- This piston drives the wedge of a pneumatic gripper, 12 mm each way, with air on either side at up to 8 bar.
- Datum: the flat roof of its 41 mm bore, where it stops with the jaws open. The other stop is a flat face 20.6 below the roof, with a 36.5 mm hole in it.
- Rod: 13.95 diameter, hardened steel. Its end stands 7 below the roof in the open position and has an M6 thread 15 deep. The rod's bore is 14.2, and the rod must not touch it.
- Side push on the piston: about 600 N.
- Closing air enters through a slot 1 mm high, just under the roof.
- A spring, 35 outside and 28 inside, pushes up from below with 224 to 354 N.
- 800 a year; 10 million strokes, greased.

The stops leave 20.6 - 12 = 8.6 mm of height between the piston's two stop faces. A hub 24 across and 0.5 high takes the upper stop and lets the closing air spread over the piston. The other 8.1 mm is the rim, filled exactly by a 2.5 groove for a PTFE guide ring, a 3.2 groove for a quad ring, and three lands of 0.8.

The rim is 40.6 across, so the guide ring carries the side push and metal stays 0.2 clear of the bore.

I turn it from 7075-T6 and anodise it. Rim, grooves and rod seat are cut in one chucking, so they run true to each other.

The rod sits 7 deep. A 27 mm pilot below centres the spring and thickens the metal under the rod to 6.6 mm for the M6 screw. A small O-ring seat under the rod shuts the screw's hole, which would otherwise leak from one side to the other.

The model, in FreeCAD:

```python
"""Piston, in its open position. Z points up along the rod: the bore's roof, the datum, is at z = 27, and the lower stop face at z = 6.4."""

from math import radians, tan

import FreeCAD as App
import Part
from FreeCAD import Vector

M6_CLEAR = 6.6
DRILL_POINT = 140
FLAT = 180
EDGE = 0.3  # edge break, and lead-in of holes
LEAD = 0.5  # lead-in of the spring's pilot
PISTON_STROKE = 12
RECESS_Z = 6.4
BAND_W = 2.5
BAND_GROOVE_D = 37.9
BORE = 41
ROD = 14
BORE_TOP = 27
PISTON_PLAY = 0.4
PISTON_GROOVE_D, PISTON_GROOVE_W = 36.6, 3.2  # squeezes the quad ring, of 2.62 cord, by 16 percent
PISTON_Z = RECESS_Z + PISTON_STROKE
PISTON_LAND = 0.8  # below the guide ring, and between it and the seal
BAND_Z = PISTON_Z + PISTON_LAND + BAND_W / 2
PISTON_GROOVE_Z = BAND_Z + BAND_W / 2 + PISTON_LAND + PISTON_GROOVE_W / 2
HUB_D, HUB_H = 24, 0.5  # the hub is the open stop and lets the air over the piston
ROD_SEAT = 7  # deep, so that the rod is long enough to enter its bore before the wedge meets the jaws in assembly
PILOT_D = 27
PILOT_H = 5
ORING_SEAT_D = 9.8
ORING_SEAT_H = 1.15


def stepped_hole(*steps, mouth=EDGE, point=DRILL_POINT):
    """The room of a hole that runs down from z = 0: (diameter, depth) steps, a chamfered mouth and a drill's point."""
    outline, top = [(0, 0)], 0
    if mouth:
        outline.append((steps[0][0] / 2 + mouth, 0))
        top = mouth
    for d, depth in steps:
        outline += [(d / 2, -top), (d / 2, -depth)]
        top = depth
    outline.append((0, -top - steps[-1][0] / 2 * tan(radians(FLAT - point) / 2)))
    outline.append(outline[0])
    profile = Part.Face(Part.makePolygon([Vector(x, 0, z) for x, z in outline]))
    return profile.revolve(Vector(0, 0, 0), Vector(0, 0, 1), 360)


piston = Part.makeCylinder((BORE - PISTON_PLAY) / 2, BORE_TOP - HUB_H - PISTON_Z, Vector(0, 0, PISTON_Z))
piston = piston.makeChamfer(EDGE, [e for e in piston.Edges if isinstance(e.Curve, Part.Circle)])

# Grooves of the seal and the guide ring
for z, d, width in ((PISTON_GROOVE_Z, PISTON_GROOVE_D, PISTON_GROOVE_W), (BAND_Z, BAND_GROOVE_D, BAND_W)):
    base = Vector(0, 0, z - width / 2)
    groove = Part.makeCylinder(BORE / 2, width, base).cut(Part.makeCylinder(d / 2, width, base))
    piston = piston.cut(groove)

# Stop hub above, spring pilot below
hub = Part.makeCylinder(HUB_D / 2, HUB_H, Vector(0, 0, BORE_TOP - HUB_H))
pilot = Part.makeCylinder(PILOT_D / 2, PILOT_H, Vector(0, 0, PISTON_Z - PILOT_H))
pilot = pilot.makeChamfer(LEAD, [e for e in pilot.Edges if abs(e.CenterOfMass.z - (PISTON_Z - PILOT_H)) < 0.001])
piston = piston.multiFuse([hub, pilot]).removeSplitter()

# Seats of the rod and its O-ring, and the screw's hole
hole = stepped_hole((ROD, ROD_SEAT), (ORING_SEAT_D, ROD_SEAT + ORING_SEAT_H), (M6_CLEAR, BORE_TOP))
piston = piston.cut(hole.translated(Vector(0, 0, BORE_TOP)))

result = piston
Part.show(result)
```
